- The fixed one of two contacts in a vacuum interrupter, 24 kV and 630 A, that must break 20 kA.
- Behind it: a copper stem with a head Ø34 and a centring spigot Ø15.95, 3 mm long.
- In front: a moving contact of mirrored form. It closes at 0.6 m/s, is pressed on with 2,000 N, and opens by 13 mm.
- Around it: a metal vapour shield with a bore of Ø68, which it may not touch.
- The arc must not stay in one spot. The drive can follow 3 mm of wear on the pair.
- The open gap has to withstand a 125 kV impulse.
- High vacuum, sealed for life; 10,000 operations.
- Yearly need: 1,800.

An arc of 20 kA that stood still would melt a pit, so the contact has to move it. Four slots, 3 mm wide and set 14 mm off centre, cut the disc into petals. Current must run along a petal to reach an arc on it, and its magnetic field drives the arc round the rim. The mirrored slots opposite lay the petals over each other, so both push the same way.

The face has a central recess, Ø34 and 2 mm deep, as wide as the stem's head behind it. With a face flat right to the middle, the pair could part over that head, where current comes straight through to the arc, and nothing drives it away. The moving contact's designer is asked for the same recess. The pair then touches only on the petals, and after 3 mm of wear the middles still stand 1 mm apart.

Copper-chromium carries the current and resists welding and erosion. The disc is pressed with its slots, which go straight through, and sintered. Only the touching face with its recess, the rim's roundings and the stem's seat are turned; to press the roundings, the punches would need feather edges, which break.

Ø56 leaves 6 mm to the shield all round. The disc is 8 mm thick; 3 mm remain between the recess and the Ø16 x 3 mm seat, where the faces don't touch. Only the petals wear, and they keep at least 5 mm. The slots end 5 mm outside that seat. The rim is rounded, 3 mm in front and 2 mm behind, and the recess's edge 1 mm, to ease the electric field across the open gap.

CAD program (build123d, mm):

```python
"""Contact. Copper-chromium; z = 0 is the face that touches. Four offset slots drive the arc round the rim.

A central recess lets the pair touch only on the petals between the slots.
"""

from math import dist
from build123d import *

CONTACT_D = 56
CONTACT_T = 8
CONTACT_SPIGOT = (16, 3)
CONTACT_RECESS = (34, 2)  # as wide as the stem's head; depth
CUT = Mode.SUBTRACT


def outline(points, plane=Plane.XY):
    """A polygon; a third number rounds that corner."""
    with BuildSketch(plane) as sketch:
        Polygon(*[p[:2] for p in points], align=None)
        for radius in sorted({p[2] for p in points if any(p[2:])}):
            corners = [p[:2] for p in points if p[2:] == (radius,)]
            fillet([v for v in sketch.vertices() if any(dist(c, (v.X, v.Y)) < 1e-5 for c in corners)], radius)
    return sketch.sketch


def turned(profile, plane=Plane.XZ, mode=Mode.ADD):
    """Revolves (radius, height) points about the plane's upright axis."""
    revolve(outline(profile, plane), Axis(plane.origin, plane.y_dir), mode=mode)


def round_bar(diameter, start, end, at=((0, 0),), plane=Plane.XY, mode=Mode.ADD):
    with BuildSketch(plane.offset(start)) as sketch:
        with Locations(*at):
            Circle(diameter / 2)
    extrude(sketch.sketch, end - start, mode=mode)


def holes(diameter, at=((0, 0),), start=-1000, end=1000, plane=Plane.XY):
    round_bar(diameter, start, end, at, plane, CUT)


radius, (spigot, deep), (recess, floor) = CONTACT_D / 2, CONTACT_SPIGOT, CONTACT_RECESS
with BuildPart() as piece:
    turned([(0, floor), (recess / 2, floor), (recess / 2, 0, 1), (radius, 0, 3), (radius, CONTACT_T, 2), (0, CONTACT_T)])
    holes(spigot, start=CONTACT_T - deep)
    with BuildSketch():
        with PolarLocations(0, 4):
            with Locations((20, 14)):
                SlotOverall(34, 3)
    extrude(amount=CONTACT_T, mode=CUT)

result = piece.part
```
